Job: to seal the end of a vacuum chamber on a carton gripper. The chamber is a sawn aluminium extrusion with several ducts side by side, and a flat cap closes each end.

Interfaces, from the middle of the chamber's top edge:
- Chamber end: 198 wide, 45 high, with walls and webs about 2 thick, and a solid corner of 11 × 11 under each sleeve.
- Cap: the same outline, with corners of R4.
- Four M4 screws at 92 to each side, 7 and 38 down. Each passes a spacer sleeve of 7 diameter and 2 long, which sets the distance between chamber and cap.

Conditions:
- Vacuum of 0.6 bar, switched with every carton. It pulls the cap inward with 535 N at most, and the sleeves take that.
- Indoors, cardboard dust.
- 1,200 a year.

Walls only 2 mm thick give little to seal on, and a saw leaves them slightly rough. Soft foam follows such an edge, where a hard gasket would need a milled face. I take EPDM foam with closed cells, as open ones would let air through across so thin a wall.

The sheet is 3 mm thick and the sleeves stop the cap at 2, so it is squeezed by a third whatever the screws' torque. The vacuum can't crush it further.

I leave the sheet whole across the ducts. A frame with windows would have to line up with every thin web, while a full sheet seals on all of them wherever it lies. The only openings are four holes of 7.4 for the sleeves, with 0.2 mm of room all round. They leave 3.3 mm of foam to the edge.

Toward the ducts they leave far less: a solid corner ends 4 mm from its screw's middle, and the hole takes 3.7 of that. The 0.3 mm of foam that remains can't be trusted to stop air that creeps in past a screw. So all four screws go in with neutral-curing silicone sealant under their heads, which shuts that way from outside. Whoever takes a cap off must clean the heads and their seats, and seal them afresh.

The outline is the cap's, 198 × 45 with R4 corners. At 1,200 a year a simple knife pays, so it is die cut.

CAD program (build123d, mm):

```python
"""Chamber gasket, of closed-cell EPDM foam."""

from types import SimpleNamespace as Sizes
from build123d import *

CHAMBER = Sizes(wide=198, high=45, long=858, gap=4, drop=158, cap=8, ports=(-385, -325), port_y=-79)
DUCT = Sizes(wall=2.1, floor=2.2, roof=2.1, high=13.5, riser=72, corner=11, cup_strip=4.5, screw_strip=8, gasket=3, spacer=2, spacer_d=7)


def square(x, y, wide, high):
    return [(x + i * wide / 2, y + k * high / 2) for i in (-1, 1) for k in (-1, 1)]


def end_screws():
    return square(0, -CHAMBER.high / 2, CHAMBER.wide - 14, CHAMBER.high - 14)


with BuildPart() as gasket:
    with BuildSketch():
        with Locations((0, -CHAMBER.high / 2)):
            RectangleRounded(CHAMBER.wide, CHAMBER.high, 4)
        with Locations(*end_screws()):  # little foam is left toward the ducts, so the screws go in with sealant under their heads
            Circle(DUCT.spacer_d / 2 + 0.2, mode=Mode.SUBTRACT)
    extrude(amount=DUCT.gasket)

result = gasket.part
```
